This part carries a glue head up and down on one rail. Datum: the front face of its two guide blocks, midway between them in height, on the axis's centre line.

- Blocks: centred 31.5 above and below, 22 right; each 61.4 long, with four M4 threads on a 26 mm square.
- Ball nut's block: face at datum, screw's axis 24 behind, M5 threads 8 below, 3 and 27 left.
- Fixed cover, 80 wide: 11 to 14 forward.
- Head's plate, 104 wide: seats 17 forward, beside the cover; M5 screws 3 above and 51 below, 5 mm pins 24 below, all 46.5 either side.
- Top end, 5 forward: an M4 buffer 15 left, a switch flag on M3 screws 13.5 and 22.5 right.
- Lower end: meets a 10 mm buffer on the centre line, 4 forward.

Load: 106 N down, 61 forward. 150 a year.

The head has to be carried round a fixed cover, so the slide is a plate with a rib along each side. It is milled from 6061 plate and anodised; both ribs and their pin holes are cut in one set-up, so the head seats square.

The plate is 10 thick and runs 1 mm behind the cover. The ribs are 11 wide, rise 7 mm more to the head's seat, and start 41 from the centre line, 1 mm clear of the cover. The length of 125 just spans both blocks.

All screws through the plate are sunk, 4.5 mm for M4 and 5.5 for M5, so no head reaches the cover. The screw carries the load 24 + 61 = 85 mm behind it, which makes 106 x 85 = 9.0 N m. Over the 63 mm between the blocks that is 143 N on each.

The part in build123d (millimetres):

```python
"""Z slide. x runs down, y back and z to the right, so LEFT in this program points up.
The origin lies 14 in front of the brief's datum: the guide blocks' face is y = 14."""

import math
from itertools import product as combinations
from build123d import *

LEFT = (-1, 0, 0)
FRONT = (0, -1, 0)
CUT = Mode.SUBTRACT


def grid(xs, ys, zs):
    """All points with these coordinates; a single number stands for itself."""
    return list(combinations(*[v if isinstance(v, (list, tuple)) else [v] for v in (xs, ys, zs)]))


def pair(half, middle=0):
    return (middle - half, middle + half)


PITCH = {3: 0.5, 4: 0.7, 5: 0.8, 6: 1, 8: 1.25}
CLEARANCE = {3: 3.4, 4: 4.5, 5: 5.5, 6: 6.6, 8: 9}
COUNTERBORE = {3: 6, 4: 8, 5: 9.5, 6: 11, 8: 14}
LEAD_IN = 0.4
DOWEL_TIGHT = 4.98
DOWEL_DEPTH = 7
GUIDE = {15: (34, 61.4, 28, (26, 26), 4), 20: (44, 77.5, 30, (36, 32), 5)}  # HGH15CA, HGH20CA
STOP_LINE = 9
FLAG_SCREWS = grid(0, 9, (-18, -9))
RAIL_LINE = 22
DRIVE_LINE = -15
SWITCH_LINE = 31.5
CAR_L, CAR_W, CAR_FACE, CAR_BACK, CAR_RIB, RIB_LINE, CAR_BLOCK = 125, 104, 4, 14, 11, 46.5, 31.5
CAR_TOP = -3
NUT_BLOCK_SCREWS = (8, pair(12, DRIVE_LINE))
SLIDE_DOWEL = 24
SLIDE_SCREWS = pair(27, SLIDE_DOWEL)


def seats(points, out, sink=0):
    """A place at each point, sunk into the work, with its z axis along out."""
    return [Plane(Vector(p) - Vector(out) * sink, z_dir=out).location for p in points]


def block(x, y, z, mode=Mode.ADD):
    with Locations((min(x), min(y), min(z))):
        Box(abs(x[1] - x[0]), abs(y[1] - y[0]), abs(z[1] - z[0]), align=Align.MIN, mode=mode)


def holes(points, out, d, depth):
    with Locations(*seats(points, out)):
        Cylinder(d / 2, depth, align=(Align.CENTER, Align.CENTER, Align.MAX), mode=CUT)


def cones(points, out, d, small, depth, sink=0):
    with Locations(*seats(points, out, sink)):
        Cone(small / 2, d / 2, depth, align=(Align.CENTER, Align.CENTER, Align.MAX), mode=CUT)


def drilled(points, out, d, depth):
    """Blind holes that end in the drill's point."""
    holes(points, out, d, depth)
    cones(points, out, d, 0, d / 2 * math.tan(math.radians(20)), depth)


def tapped(points, out, m, depth, pitch=None):
    """Blind threads, with the tap drill three pitches deeper."""
    pitch = pitch or PITCH[m]
    drilled(points, out, round(m - pitch, 1), depth + 3 * pitch)
    holes(points, out, m, depth)


def counterbored(points, out, m, depth, sink):
    holes(points, out, CLEARANCE[m], depth)
    holes(points, out, COUNTERBORE[m], sink)


def fitted(points, out, d, depth):
    """Reamed or bored seats with a lead-in."""
    holes(points, out, d, depth)
    cones(points, out, d + 2 * LEAD_IN, d, LEAD_IN)


def dowel_holes(points, out, d, beyond=1):
    drilled(points, out, 4.8, DOWEL_DEPTH + beyond)
    fitted(points, out, d, DOWEL_DEPTH)


def car_screws(y):
    along, across = GUIDE[15][3]
    return [p for x in pair(CAR_BLOCK) for p in grid(pair(along / 2, x), y, pair(across / 2, RAIL_LINE))]


def stop_seats(*sides):
    """Where a carriage's ends take their buffers."""
    return [place for side in sides for place in seats([(side * CAR_L / 2, STOP_LINE, DRIVE_LINE)], (side, 0, 0))]


def carriage(screws, dowel, stops):
    """A plate on two guide blocks, with two ribs that reach out past the cover."""
    block(pair(CAR_L / 2), (CAR_TOP, CAR_BACK), pair(CAR_W / 2))
    block(pair(CAR_L / 2), (CAR_TOP, CAR_FACE), pair(CAR_W / 2 - CAR_RIB), CUT)
    counterbored(car_screws(CAR_FACE), FRONT, 4, CAR_BACK - CAR_FACE, 4.5)
    holes(grid(screws, CAR_TOP, pair(RIB_LINE)), FRONT, 5, CAR_BACK - CAR_TOP)
    dowel_holes(grid(dowel, CAR_TOP, pair(RIB_LINE)), FRONT, DOWEL_TIGHT)
    tapped([Vector(p) + Vector(-CAR_L / 2, 0, SWITCH_LINE) for p in FLAG_SCREWS], LEFT, 3, 6)
    for place in stop_seats(*stops):
        tapped([place.position], Plane(place).z_dir, 4, 9.5)


def nut_block_screws(y):
    return grid(NUT_BLOCK_SCREWS[0], y, NUT_BLOCK_SCREWS[1])


with BuildPart() as piece:
    carriage(SLIDE_SCREWS, SLIDE_DOWEL, [-1])
    counterbored(nut_block_screws(CAR_FACE), FRONT, 5, CAR_BACK - CAR_FACE, 5.5)

result = piece.part
```
